- Links an autopilot's push rod to a ball on the boat's tiller, and closes the outer end of the rod's bellows.
- Datum: the rear face, on the rod's axis, against an M8 lock nut. The rod's M8 end reaches 16 mm in.
- Ball: 9 mm, centred on the axis 30 mm from the datum. It stands on a post from below, 6 mm across at the neck and widening to 11 mm at 25 mm down. The post tilts by 6 degrees.
- The ball must click in and come free with an upward pull. An M6 spring plunger with a 3.5 mm ball is to hand.
- Bellows' cuff: 39 mm bore, 14 mm long, ending 21 mm from the datum.
- The bellows must breathe 56 ml/s through a filter washer, 16 × 36 × 2 mm, sheltered from spray.
- 560 N, push and pull. Salt, sun. 300 a year.

One acetal turning can be bearing, plug and filter holder at once, and it needs no grease on the ball. The ball touches only a small patch, and the wall behind it thins to 1.6 mm at the M8 hole, so full thrust must be tested.

The cuff's seat is 39.3 mm across, so the rubber stretches on, and a 42 mm shoulder stops it. From there forward, a flat 12 mm below the axis makes room for the post. The ball's seat is a 9.2 mm hole from that flat, flared to 14 mm so that the ball finds its way and the post can tilt. When thrust holds the ball against the seat's wall, the post can tilt by 6.4 degrees before it meets the flare's inner edge; with a 13 mm mouth at the same flare angle it would meet it at 5.2 degrees, short of the 6 needed. The plunger's hole crosses 3.2 mm below the axis, so its nose catches under the ball.

The washer presses into a ring-shaped recess round a 16 mm boss. Behind it, a room 2 mm deep collects the air and leads it to a 3 mm hole in the step behind the flat, where spray hardly reaches.

CAD program (build123d, mm):

```python
"""End cap. z runs forward along the rod from the rear face, and y points up."""

import math
from build123d import *

PITCH = {1.6: 0.35, 2: 0.4, 2.5: 0.45, 3: 0.5, 4: 0.7, 5: 0.8, 6: 1, 8: 1.25}
LEAD_IN = 0.5
TIP_X = 590
ROD_END_THREAD = 8
FOLD_PITCH = 9
INNER_X = 222
INNER_CUFF_L = 15
INNER_FOLDS = 14
OUTER_CUFF_D, OUTER_CUFF_L, OUTER_FOLDS = 39, 14, 17
SMALL_CUFF_L = 13
CUFF_STRETCH = 0.3  # the seats are so much larger than the cuffs
BAND_X = INNER_X + INNER_CUFF_L + INNER_FOLDS * FOLD_PITCH + SMALL_CUFF_L
BAND_L = 16
TIP_D, TIP_ROUND = 42, 4
TIP_CUFF_X = BAND_X + BAND_L + SMALL_CUFF_L + OUTER_FOLDS * FOLD_PITCH + OUTER_CUFF_L
TIP_START, TIP_TAP, TIP_BOSS_D, TIP_BOSS_L, TILLER_X, TIP_FLAT = 551, 16, 16, 4, 581, 12
BREATHER_D, BREATHER_DROP = 3, 15  # the bellows breathe under the end cap
FILTER_T = 2
FILTER_SEAT_D = 35.8
FILTER_LEDGE, PLENUM_DEPTH = 1, 2  # a ring-shaped room behind the filter washer leads to the breather hole
BALL_D = 9
BALL_SEAT_D = 9.2
BALL_MOUTH_D = 14  # wide enough for the post to tilt by 6 degrees under thrust
BALL_MOUTH_ANGLE = 60
PLUNGER_D = 6
PLUNGER_DROP = 3.2


def half_section(*corners):
    """Half section of a piece turned about z; a corner is (diameter, z) or (diameter, z, chamfer)."""
    points = [Vector(c[0] / 2, 0, c[1]) for c in corners]
    outline = []
    for k, (corner, point) in enumerate(zip(corners, points)):
        neighbours = points[k - 1], points[(k + 1) % len(points)]
        outline += [point + (n - point).normalized() * corner[2] for n in neighbours] if len(corner) > 2 else [point]
    return Face(Wire.make_polygon(outline))


def drilled(d, depth, at=(0, 0, 0), along=(0, 0, 1), thread=0, thread_depth=0):
    """A blind hole with its drill point; a tapped one is at the thread's size for the thread's depth."""
    point = d / 2 / math.tan(math.radians(59))
    mouth = [(thread, 0), (thread, thread_depth), (d, thread_depth)] if thread else [(d, 0)]
    hole = Solid.revolve(half_section((0, 0), *mouth, (d, depth), (0, depth + point)), 360, Axis.Z)
    return Plane(at, z_dir=along) * hole


def tapped(size, depth, at, along):
    """A blind metric hole, drilled three pitches deeper than its thread."""
    return drilled(size - PITCH[size], depth + 3 * PITCH[size], at, along, size, depth)


def bored(d, depth, at, along):
    return Solid.make_cylinder(d / 2, depth, Plane(at, z_dir=along))


TIP_L, TIP_SHOULDER, TIP_SOCKET_Z = TIP_X - TIP_START, TIP_CUFF_X - TIP_START, TILLER_X - TIP_START
TIP_FLAT_Z = TIP_SHOULDER + 0.9


def tip_blank():
    cuff = OUTER_CUFF_D + CUFF_STRETCH
    with BuildPart() as tip:
        revolve(half_section((0, 0), (TIP_BOSS_D, 0, LEAD_IN), (TIP_BOSS_D, TIP_BOSS_L), (cuff, TIP_BOSS_L, 1), (cuff, TIP_SHOULDER),
                             (TIP_D, TIP_SHOULDER), (TIP_D, TIP_L), (0, TIP_L)), Axis.Z)
        fillet(tip.edges().sort_by(Axis.Z)[-1], TIP_ROUND)
        add(tapped(ROD_END_THREAD, TIP_TAP + 2, (0, 0, 0), (0, 0, 1)), mode=Mode.SUBTRACT)
    return tip.part


with BuildPart() as tip:
    add(tip_blank())
    with Locations((0, -TIP_FLAT, TIP_FLAT_Z)):
        Box(TIP_D, TIP_D, TIP_L, align=(Align.CENTER, Align.MAX, Align.MIN), mode=Mode.SUBTRACT)
    flare = (BALL_MOUTH_D - BALL_SEAT_D) / 2 / math.tan(math.radians(BALL_MOUTH_ANGLE / 2))
    seat = half_section((0, 0), (BALL_MOUTH_D, 0), (BALL_SEAT_D, flare), (BALL_SEAT_D, TIP_FLAT + BALL_D / 2), (0, TIP_FLAT + BALL_D / 2))
    add(Plane((0, -TIP_FLAT, TIP_SOCKET_Z), z_dir=(0, 1, 0)) * Solid.revolve(seat, 360, Axis.Z), mode=Mode.SUBTRACT)
    add(bored(PLUNGER_D, TIP_D, (0, -PLUNGER_DROP, TIP_SOCKET_Z), (1, 0, 0)), mode=Mode.SUBTRACT)
    for ledge, depth in ((0, FILTER_T), (FILTER_LEDGE, FILTER_T + PLENUM_DEPTH)):
        with BuildSketch(Plane.XY.offset(TIP_BOSS_L)):
            Circle(FILTER_SEAT_D / 2 - ledge)
            Circle(TIP_BOSS_D / 2 + ledge, mode=Mode.SUBTRACT)
        extrude(amount=depth, mode=Mode.SUBTRACT)
    add(bored(BREATHER_D, TIP_L, (0, -BREATHER_DROP, 0), (0, 0, 1)), mode=Mode.SUBTRACT)

result = tip.part
```
